In a spring-applied brake, this is the stationary plate that the lined disc is pressed against. Datum: its friction face, z = 0, on the shaft axis, with z away from the disc.

The lining is a ring from 104 to 138 across, and the springs press it on with 1,270 N. The plate takes half of the 54 N m holding torque. It rests on three spacers, 10 across with 5.5 bores, at radius 77.5 and at 0°, 120° and 240°; M5 threads lie behind them. Four M5 socket screws, heads 8.5 across, sit deeper in the brake at the same radius at 45°, 135°, 225° and 315°. They go in last, through this plate.

A toothed hub of 80 turns in the middle. Motor windings begin at z = 7, and leads pass at radius 86. Dry, up to about 100 °C, 3,000 a year.

The windings leave 7 mm, and that settles the fastening. A plate with M5 socket heads on top would need 4.5 + 5 = 9.5. Countersunk screws lie flush, and their cones take 2.85 of the plate's 4.5 thickness, so enough is left under them.

A flat disc of mild steel does the work, laser-cut and then ground on both faces, since the friction face has to be flat and the thickness even. Blackening adds next to nothing to the thickness. It keeps rust off well only while it is oiled, and oil on the friction face would make the brake slip, so the plate is oiled for storage and fully degreased before it is fitted. In the dry motor the bare black layer is enough.

The outside is 170, inside the leads at radius 86. The bore of 96 supports the whole lining and clears the hub by 8 all round. Four open notches, 10.4 wide, let the 8.5 mm screw heads and their key through. They end at radius 72.3, 3.3 outside the lining, so the friction face stays whole. The plate's half of the torque puts only about 27 / 0.0775 / 3 = 116 N on each spacer. The armature, the moving plate on the disc's other side, bears on the same spacers with the other half, so each takes about 232 N in all, which is still little.

CAD program (FreeCAD, mm):

```python
"""Fixed plate."""

import math
import FreeCAD as App
import Part
from FreeCAD import Vector

CLEARANCE = {3: 3.4, 4: 4.5, 5: 5.5, 8: 9}
DIAGONALS = (45, 135, 225, 315)
BRAKE_D = 170
BRAKE_R = 77.5
FIXED_T, FIXED_BORE = 4.5, 96
SPACER_D = 10
SPACER_PLAY = 0.4
SPACER_ANGLES = (0, 120, 240)
BRAKE_SCREW_M = 5
CSK_D = 11.2  # ISO 10642 M5

Z_AXIS = Vector(0, 0, 1)


def polar(r, angle):
    return r * math.cos(math.radians(angle)), r * math.sin(math.radians(angle))


def ring_of(r, angles, z=0):
    return [Vector(*polar(r, a), z) for a in angles]


def notch(angle):
    """Round-ended notch, open past the rim."""
    r = (SPACER_D + SPACER_PLAY) / 2
    x_out = BRAKE_R + 2 * SPACER_D
    top, bottom = Vector(BRAKE_R, r, 0), Vector(BRAKE_R, -r, 0)
    top_out, bottom_out = Vector(x_out, r, 0), Vector(x_out, -r, 0)
    wire = Part.Wire([
        Part.Arc(top, Vector(BRAKE_R - r, 0, 0), bottom).toShape(),
        Part.LineSegment(bottom, bottom_out).toShape(),
        Part.LineSegment(bottom_out, top_out).toShape(),
        Part.LineSegment(top_out, top).toShape(),
    ])
    solid = Part.Face(wire).extrude(Vector(0, 0, FIXED_T))
    return solid.rotated(Vector(0, 0, 0), Z_AXIS, angle)


def brake_plate(bore, notches, thickness):
    plate = Part.makeCylinder(BRAKE_D / 2, thickness)
    # the seam of the rim falls inside the first notch
    plate.rotate(Vector(0, 0, 0), Z_AXIS, notches[0])
    plate = plate.cut(Part.makeCylinder(bore / 2, thickness))
    for a in notches:
        plate = plate.cut(notch(a))
    return plate


plate = brake_plate(FIXED_BORE, DIAGONALS, FIXED_T)

hole_r = CLEARANCE[BRAKE_SCREW_M] / 2
csk_depth = CSK_D / 2 - hole_r  # 90 degree countersink
for p in ring_of(BRAKE_R, SPACER_ANGLES):
    plate = plate.cut(Part.makeCylinder(hole_r, FIXED_T, p))
    plate = plate.cut(
        Part.makeCone(hole_r, CSK_D / 2, csk_depth, p + Vector(0, 0, FIXED_T - csk_depth))
    )

result = plate.removeSplitter()
Part.show(result)
```
